A framed cupboard door needs a cross member at its head and one at its foot, both to this design. It joins two stiles, 22 mm thick, 70 mm wide and 281 mm apart. The door's panel has a 6 mm thick edge that ends 58 mm from the door's outer edge; it needs 3 mm of free room beyond that, and must slide sideways as it swells. When someone leans on the open door's free edge with 200 N, the two cross members share the racking. With two doors to a dresser, 160 are needed each year.

Racking decides the joint. Each rail takes 100 N of shear, so the moment at its shoulder is 100 x 281 / 2 = 14,000 N·mm. A tenon 6 mm thick and 45 mm wide sees 7 MPa in bending. I make it 35 mm long, half the stile's width. That keeps the glue at about 0.5 MPa, where a 22 mm tenon would see 0.85.

The rail is oak, 65 mm wide and 22 mm thick. A groove 6.2 mm wide and 10 mm deep takes 7 mm of the panel and leaves its 3 mm of room; the panel gets no glue. The tenon starts at the groove's floor and stops 10 mm short of the outer edge, so the joint is hidden. Both edges beside the groove are chamfered 5 mm. One routed piece serves head and foot, turned over.

The model, in CadQuery:

```python
"""Door rail, drawn as the head: its grooved edge lies on z = 0, and the door's outer edge at z = 65."""

import cadquery as cq

FRAME, BEVEL = 22, 5  # thickness of stiles and rails, chamfer round their panels
PLY = 6
FIT = 0.2
SLOT = PLY + FIT
GROOVE = 10
HAUNCH = 10
POST = 60
INNER_X = 365
OUTER_X = 850
CUPBOARD = OUTER_X - INNER_X - POST
GAP = 2  # all round
DOOR_W = CUPBOARD - 2 * GAP
DOOR_STILE = 70
DOOR_RAIL = 65
DOOR_TENON = 35
PANEL_W = DOOR_W - 2 * DOOR_STILE

long = PANEL_W
wide = DOOR_RAIL
tenon = DOOR_TENON
bevel = BEVEL

groove = cq.Workplane("XY").box(long, SLOT, GROOVE, centered=(True, True, False))
tenons = cq.Workplane("XY", origin=(0, 0, GROOVE)).box(
    long + 2 * tenon, PLY, wide - HAUNCH - GROOVE, centered=(True, True, False)
)

result = (
    cq.Workplane("XY")
    .box(long, FRAME, wide, centered=(True, True, False))
    .faces("<Z")
    .edges("|X")
    .chamfer(bevel)
    .cut(groove)
    .union(tenons)
)
```
